Battery deck for a long-range quadcopter, 2,000 a year. The pack weighs 0.85 kg and bears down with 47 N at full throttle. It is held by 20 mm wide straps running fore and aft.

The deck rests on eight posts, 5 mm across, threaded M3. From the middle of the aircraft, nose toward −y, they stand at (±15.4, ±32.8), (±18.5, −104) and (±15, 104) mm. Screw heads are 5.7 mm across and must bear fully.

The battery lead, with a 16 × 8 mm plug, has to get down to the electronics whichever end of the pack it leaves from. Propellers 203 mm across turn at deck height about (±135.5, ±118.5); keep 10 mm away from them. Mass limit 30 g. Straps and wires must not be cut by its edges.

A 2 mm carbon-epoxy plate is enough here. The worst case is the whole 47 N in the middle of the 65.7 mm between the inner posts, taken by the 19.5 mm left beside a strap slot: 47 × 65.7/4/(19.5 × 2²/6) = 59 MPa, against about 600 MPa. The plate weighs about 24 g (80 cm² × 0.2 cm × 1.5 g/cm³).

It is 46 mm wide, which keeps it clear of the propellers. Four crosswise slots, 5.5 mm wide, take the straps. The middle two are 26.5 mm long and the outer two 23 mm, because at 26.5 mm the rear one would run under the heads of the post screws beside it.

A 21 mm round opening towards each end passes the plug, whose diagonal is 18 mm. A 17 mm notch between two prongs gives the lead another way down at the tail. The nose ends in two round lugs about the post holes.

All of it is drilled and routed from the upper face, which has the screw lead-ins, and tumbling rounds the edges.

The model, in build123d:

```python
"""Top plate."""

import math
from build123d import *

TOP_T = 2
LEAD_IN = 0.3  # in the post screws' holes, on the upper face, where the screws go in
M3_HOLE = 3.2
MOTOR_DIAGONAL, MOTOR_Y = 360, 118.5
MOTOR_X = math.sqrt((MOTOR_DIAGONAL / 2) ** 2 - MOTOR_Y**2)
ARM_ANGLE = 35.5  # from the cross axis
POST_SCREW_U = -147.5
NOSE_POST, TAIL_POST = (18.5, -104), (15, 104)
LUG_R = 4.5
BODY_X = NOSE_POST[0] + LUG_R
TOP_NOTCH_Y, TOP_NOTCH_R = -93.5, 2.5
TOP_SHOULDER_Y, TOP_SHOULDER_R = 99.5, 10
PRONG_TIP, PRONG_R = (10.5, 114.5), 2
LEAD_NOTCH_Y, LEAD_NOTCH_R = 92, 4
TOP_OPENING_D, TOP_OPENING_YS = 21, (-57.5, 62)
STRAP_SLOT_Y, STRAP_SLOT_W, STRAP_SLOT_PITCH, STRAP_SLOT_LS = 3, 5.5, 18.5, (23, 26.5, 26.5, 23)


def from_arm(u, v=0):
    """Where a point of the rear left arm lies on the plates."""
    p = Vector(u, v).rotate(Axis.Z, ARM_ANGLE)
    return MOTOR_X + p.X, MOTOR_Y + p.Y


def both_sides(x, y):
    return [(-x, y), (x, y)]


def four_corners(x, y, about_y=0):
    return [(-x, about_y - y), (x, about_y - y), (x, about_y + y), (-x, about_y + y)]


def tangent_from(point, centre, radius):
    """Where a line from the point touches the circle, with the circle on its left."""
    reach = Vector(point) - Vector(centre)
    touch = Vector(centre) + (reach.normalized() * radius).rotate(Axis.Z, math.degrees(math.acos(radius / reach.length)))
    return touch.X, touch.Y


def rounded_polygon(corners):
    """A face through corners (x, y, radius), each rounded to its own radius."""
    with BuildSketch(mode=Mode.PRIVATE) as face:
        Polygon(*[(x, y) for x, y, _ in corners], align=None)
        for x, y, radius in corners:
            if radius:
                fillet(face.vertices().sort_by_distance((x, y, 0))[0], radius)
    return face.sketch


def cross_slots(about_y, pitch, width, lengths):
    """An evenly spaced row of round-ended slots across the body."""
    with BuildSketch(mode=Mode.PRIVATE) as row:
        for k, length in enumerate(lengths):
            with Locations((0, about_y + (k - (len(lengths) - 1) / 2) * pitch)):
                SlotOverall(length, width)
    return row.sketch


def mouths(piece):
    """The upper rims of the holes made last."""
    return piece.edges(Select.LAST).filter_by(GeomType.CIRCLE).group_by(Axis.Z)[-1]


MIDDLE_POSTS = four_corners(*from_arm(POST_SCREW_U))
END_POSTS = both_sides(*NOSE_POST) + both_sides(*TAIL_POST)
POSTS = MIDDLE_POSTS + END_POSTS

lug_x, lug_y = NOSE_POST
notch_x = PRONG_TIP[0] - PRONG_R
with BuildPart() as plate:
    with BuildSketch():
        add(rounded_polygon([
            (0, TOP_NOTCH_Y, 0),
            (lug_x - LUG_R, TOP_NOTCH_Y, TOP_NOTCH_R),
            (lug_x - LUG_R, lug_y, 0),
            (BODY_X, lug_y, 0),
            (BODY_X, TOP_SHOULDER_Y, TOP_SHOULDER_R),
            (*tangent_from((BODY_X, TOP_SHOULDER_Y), PRONG_TIP, PRONG_R), 0),
            (notch_x, PRONG_TIP[1], 0),
            (notch_x, LEAD_NOTCH_Y, LEAD_NOTCH_R),
            (0, LEAD_NOTCH_Y, 0),
        ]))
        with Locations(NOSE_POST):
            Circle(LUG_R)
        with Locations(PRONG_TIP):
            Circle(PRONG_R)
        mirror(about=Plane.YZ)
        with Locations([(0, y) for y in TOP_OPENING_YS]):
            Circle(TOP_OPENING_D / 2, mode=Mode.SUBTRACT)
        add(cross_slots(STRAP_SLOT_Y, STRAP_SLOT_PITCH, STRAP_SLOT_W, STRAP_SLOT_LS), mode=Mode.SUBTRACT)
    extrude(amount=TOP_T)
    with Locations(POSTS):
        Hole(M3_HOLE / 2)
    chamfer(mouths(plate), LEAD_IN)

result = plate.part
```
